Please design the hood over a motor's encoder. It also carries the signal socket. Distances run rearward from the back of the rear shield.

The shield has a spigot 94.2 mm across and 6 long, with an O-ring, and four M4 threads on the diagonals of a 116 circle. Encoder and plug reach 34, wiring 40, and the spring wings at 6 are 83 across. The socket has a 35 mm square flange, M3 holes 27 square, a rear body 22 across, and solder cups that end 13 below the flange. With its gasket it stands 19.3 above its seat. It must point upward and end below the housing's top, 88.5 above the axis. The cable's nut is 34 across and is turned by hand, so leave at least 18 mm between nut and shield.

There are 88 mm behind the shield. Coolant mist and chips all round. The hood comes off in service, with the machine opened behind it. Quantity: 5,000 a year.

The nut sets the length. With 19 mm for fingers, the socket's axis stands 17 + 19 = 36 mm behind the shield, its flange ends at 53.5, and the hood is 55 long. The seat is 67 above the axis, so the socket's top is at 86.3, under the housing's 88.5.

A round hood with a square tower suits die casting in A380: walls mostly 3 to 4 mm thick, drafted along the axis, with one side core that opens the tower from above. The core leaves a boss in each corner for the M3 threads, and its 28 mm depth breaks through into the hood, so the wires need no drilled passage.

The mouth is bored 94.3, 0.1 over the spigot, with a lead-in for the O-ring. Four ears on a 6 mm rim take the M4 screws. Only the mouth, the rim's face, the socket's seat and the holes are machined; paint follows, with the mouth and the threads masked, since a coat of 0.05 in the bore would use up the 0.1 of play.

CAD program (build123d, mm):

```python
"""Encoder cover. z runs rearward along the motor's axis from its front mounting face, so the back of the rear shield is at BACK_Z = 232; y is up."""

from functools import cache
from math import cos, hypot, radians, sin, tan
from build123d import *

STOCK = 0.6  # machining stock on the die castings
OUTER_DRAFT, INNER_DRAFT = 1.2, 2
CORING_DRAFT = 3
ROOT_FILLET = 0.8
LEAD_IN = 0.5
DRILL_POINT = 140
PITCH = {3: 0.5, 4: 0.7, 6: 1, 8: 1.25, 12: 1.75}
TAP_DRILL = {3: 2.5, 4: 3.3, 8: 6.8, 12: 10.2}
CLEARANCE = {3: 3.4, 4: 4.5, 8: 9}
FLANGE_T = 18
BODY_L = 204
REAR_Z = FLANGE_T + BODY_L
REAR_T = 10
BACK_Z = REAR_Z + REAR_T
HOOD_D, HOOD_L = 100, 55
HOOD_WALL, HOOD_EDGE_R = 3, 5
HOOD_RING, HOOD_GROOVE_DEPTH = 91, 1.65  # a greased O-ring, lightly squeezed: the cover comes off by hand
HOOD_BORE = HOOD_RING + 2 * HOOD_GROOVE_DEPTH
HOOD_RIM_D, HOOD_RIM_T = 105, 6
HOOD_SPIGOT_L = 6
HOOD_SCREW_PCD, HOOD_EAR_D = 116, 12
TOWER_W, TOWER_H, TOWER_AT = 35, 67, 36  # carries the signal socket, with a finger's room between the plug's nut and the shield
TOWER_WELL, TOWER_WELL_DEPTH, TOWER_BOSS_D = (30.5, 30), 28, 5.8
SIGNAL_SOCKET = (35, 2.5, 27, 28, 16, 22, 7, 3.4)  # 28 mm 15-pin socket
SOCKET_THREAD = 8
ENCODER_Z = BACK_Z + HOOD_SPIGOT_L


def polar(r, angle):
    return (r * cos(radians(angle)), r * sin(radians(angle)))


def lean(depth, angle):
    """How far a drafted wall moves over that depth."""
    return depth * tan(radians(angle))


def square(side, other=None):
    return [(i * side / 2, j * (other or side) / 2) for i, j in ((1, 1), (-1, 1), (-1, -1), (1, -1))]


def mirrored(points):
    return [*points, *[(p[0], -p[1], *p[2:]) for p in points[::-1]]]


def circle_of(count, d, start=0):
    return [polar(d / 2, start + k * 360 / count) for k in range(count)]


HOOD_HOLES = circle_of(4, HOOD_SCREW_PCD, 45)


def outline(points, plane=Plane.XZ):
    """A closed sketch through the points; a third number rounds that corner."""
    with BuildSketch(plane) as sketch:
        with BuildLine():
            Polyline(*[p[:2] for p in points], close=True)
        make_face()
        for radius in {p[2] for p in points if len(p) == 3}:
            corners = [p[:2] for p in points if p[2:] == (radius,)]
            fillet([v for v in sketch.vertices() if any(hypot(v.X - x, v.Y - y) < 0.001 for x, y in corners)], radius)
    return sketch.sketch


def drill_depth(size, thread):
    return thread + 2 * PITCH[size]


def point_length(d):
    return d / 2 / tan(radians(DRILL_POINT / 2))


def tapped_hole(size, thread):
    """The room of a blind tapped hole that runs from z = 0 toward -z."""
    core, depth = TAP_DRILL[size], drill_depth(size, thread)
    with BuildPart() as hole:
        revolve(outline([(0, 0), (size / 2, 0), (size / 2, -thread), (core / 2, -thread), (core / 2, -depth), (0, -depth - point_length(core))]), Axis.Z)
    return hole.part


TOWER_TOP = Plane((0, TOWER_H, BACK_Z + TOWER_AT), x_dir=(-1, 0, 0), z_dir=(0, 1, 0))
HOOD_MOUTH = [(HOOD_BORE / 2 + LEAD_IN, BACK_Z), (HOOD_BORE / 2, BACK_Z + 2 * LEAD_IN), (HOOD_BORE / 2, ENCODER_Z + LEAD_IN), (HOOD_BORE / 2 - 2, ENCODER_Z + LEAD_IN + 2)]


def cover_room():
    face, floor, inside = BACK_Z - STOCK, BACK_Z + HOOD_L - HOOD_WALL, HOOD_BORE / 2 - STOCK
    with BuildPart() as room:
        revolve(outline([(0, face), (inside, face), (inside - lean(HOOD_L, INNER_DRAFT), floor, 2), (0, floor)]), Axis.Z)
    return room.part


def tower_well(depth):
    """The opening of the socket tower at that depth under its face, with a screw boss in each corner."""
    inset = lean(depth, CORING_DRAFT)
    x, y, corner = TOWER_WELL[0] / 2 - inset, TOWER_WELL[1] / 2 - inset, (SIGNAL_SOCKET[2] - TOWER_BOSS_D) / 2 - inset
    quarter = [(x, corner, 1.5), (corner, corner, 2), (corner, y, 1.5)]
    return outline(mirrored([*quarter, *[(-u, v, radius) for u, v, radius in quarter[::-1]]]), TOWER_TOP.offset(-depth))


def tower_core():
    """The side core that opens the socket tower."""
    with BuildPart() as core:
        loft([tower_well(-3), tower_well(TOWER_WELL_DEPTH)], ruled=True)
    return core.part


TOWER_FRONT = Plane((0, TOWER_H, BACK_Z + TOWER_AT - TOWER_W / 2 - LEAD_IN), x_dir=(1, 0, 0), z_dir=(0, -lean(1, INNER_DRAFT), 1))  # the side core forms it


def tower_block():
    end, length = BACK_Z + HOOD_L, TOWER_W + 2 * HOOD_WALL
    slope = lean(length, OUTER_DRAFT)
    with BuildPart() as tower:
        with BuildSketch(Plane.XY.offset(end - length)):
            RectangleRounded(TOWER_W + 2 * slope, TOWER_H + STOCK + slope, 2, align=(Align.CENTER, Align.MIN))
        extrude(amount=length, taper=OUTER_DRAFT)
        split(bisect_by=TOWER_FRONT, keep=Keep.TOP)
    return tower.part


@cache
def encoder_cover_casting():
    face, end = BACK_Z - STOCK, BACK_Z + HOOD_L
    with BuildPart() as casting:
        revolve(outline([(0, face), (HOOD_D / 2, face), (HOOD_D / 2 - lean(end - face, OUTER_DRAFT), end, HOOD_EDGE_R), (0, end)]), Axis.Z)
        with BuildSketch(Plane.XY.offset(face)) as rim:
            Circle(HOOD_RIM_D / 2)
            with PolarLocations(0, 2, 45, 180):
                SlotCenterToCenter(HOOD_SCREW_PCD, HOOD_EAR_D)
            fillet(rim.vertices().filter_by(lambda v: hypot(v.X, v.Y) < HOOD_RIM_D / 2 + 0.1), 3)
        extrude(amount=HOOD_RIM_T + STOCK, taper=INNER_DRAFT)
        fillet(casting.edges(Select.NEW), ROOT_FILLET)
        add(tower_block())
        fillet(casting.edges(Select.NEW), ROOT_FILLET)
        add(cover_room(), mode=Mode.SUBTRACT)
        add(tower_core(), mode=Mode.SUBTRACT)
    return casting.part


with BuildPart() as cover:
    add(encoder_cover_casting())
    split(bisect_by=Plane.XY.offset(BACK_Z), keep=Keep.TOP)
    split(bisect_by=TOWER_TOP, keep=Keep.BOTTOM)
    revolve(outline([(0, BACK_Z), *HOOD_MOUTH, (0, HOOD_MOUTH[-1][1])]), Axis.Z, mode=Mode.SUBTRACT)
    with Locations((0, 0, BACK_Z + HOOD_RIM_T)), Locations(*HOOD_HOLES):
        Hole(CLEARANCE[4] / 2, HOOD_RIM_T)
    with Locations(TOWER_TOP), Locations(*square(SIGNAL_SOCKET[2])):
        add(tapped_hole(3, SOCKET_THREAD), mode=Mode.SUBTRACT)

result = cover.part
```
